A servo motor's power lead, 6.5 mm round, enters under a plastic cap that is lowered over it onto a flat gasket. The cap's front wall is 2 mm thick and has an opening 9.4 mm wide, open at the foot and round at the top, centred 4.7 mm above the gasket. Inside, the roof is 10.2 mm above the gasket and another wall stands 2.5 mm behind the first. This part must close the opening to IP65 against lead, cap and gasket, and stay put when the lead is moved. A separate anchorage takes the lead's pull. Expect oil splashes and a warm motor frame; 60,000 a year.

Because the cap comes down from above, the seal is an arch with a flat foot, slid on the lead beforehand. Nitrile rubber stands the oil; it is transfer moulded, with a core pin for the bore.

The neck is 9.7 mm wide in the 9.4 mm opening, so the cap squeezes it by 0.15 mm a side as it goes on. Its flanks spread slightly toward the foot, which guides the cap and lets the part leave its mould. The foot stands on the gasket and closes the third side.

A rim at each side of the wall, 1.2 mm wider than the opening on either flank, keeps the bush from being pushed in or drawn out. The outer rim is 1 mm thick. The inner one is 2.35 mm thick, reaches the roof and fills the space up to the wall behind. The bore is 6 mm, 0.5 mm under the jacket, so it grips all round.

The model, in build123d:

```python
"""Power bush. Fills the arch in the cap's front wall, with a rim at each side of it."""

import math
from build123d import *

DRAFT = 1.5
WALL = 2
SQUEEZE = 0.15
CAP_W = 36
CAP_H = 12.2
BUSH_W, BUSH_RIM, BUSH_OUT, BUSH_IN, BUSH_AXIS = 9.4, 1.2, 1, 2.5, 4.7
LEAD_D = 6.5
LEAD_GRIP = 0.5


def tan(degrees):
    return math.tan(math.radians(degrees))


def arch(wide, radius, x):
    """The bush's outline, standing on the gasket."""
    foot = wide / 2 + BUSH_AXIS * tan(DRAFT)
    with BuildSketch(Plane.YZ.offset(x)) as sketch:
        with BuildLine():
            Polyline((-wide / 2, BUSH_AXIS), (-foot, 0), (foot, 0), (wide / 2, BUSH_AXIS))
            ThreePointArc((wide / 2, BUSH_AXIS), (0, BUSH_AXIS + radius), (-wide / 2, BUSH_AXIS))
        make_face()
    return sketch.sketch


neck = BUSH_W + 2 * SQUEEZE
with BuildPart() as bush:
    extrude(arch(neck, neck / 2, -BUSH_OUT), amount=BUSH_OUT + WALL + BUSH_IN, dir=(1, 0, 0))
    for x, long in ((-BUSH_OUT, BUSH_OUT), (WALL + SQUEEZE, BUSH_IN - SQUEEZE)):
        extrude(arch(BUSH_W + 2 * BUSH_RIM, CAP_H - WALL - BUSH_AXIS, x), amount=long, dir=(1, 0, 0))
    with Locations((0, 0, BUSH_AXIS)):
        Cylinder((LEAD_D - LEAD_GRIP) / 2, CAP_W, rotation=(0, 90, 0), mode=Mode.SUBTRACT)

result = bush.part
```
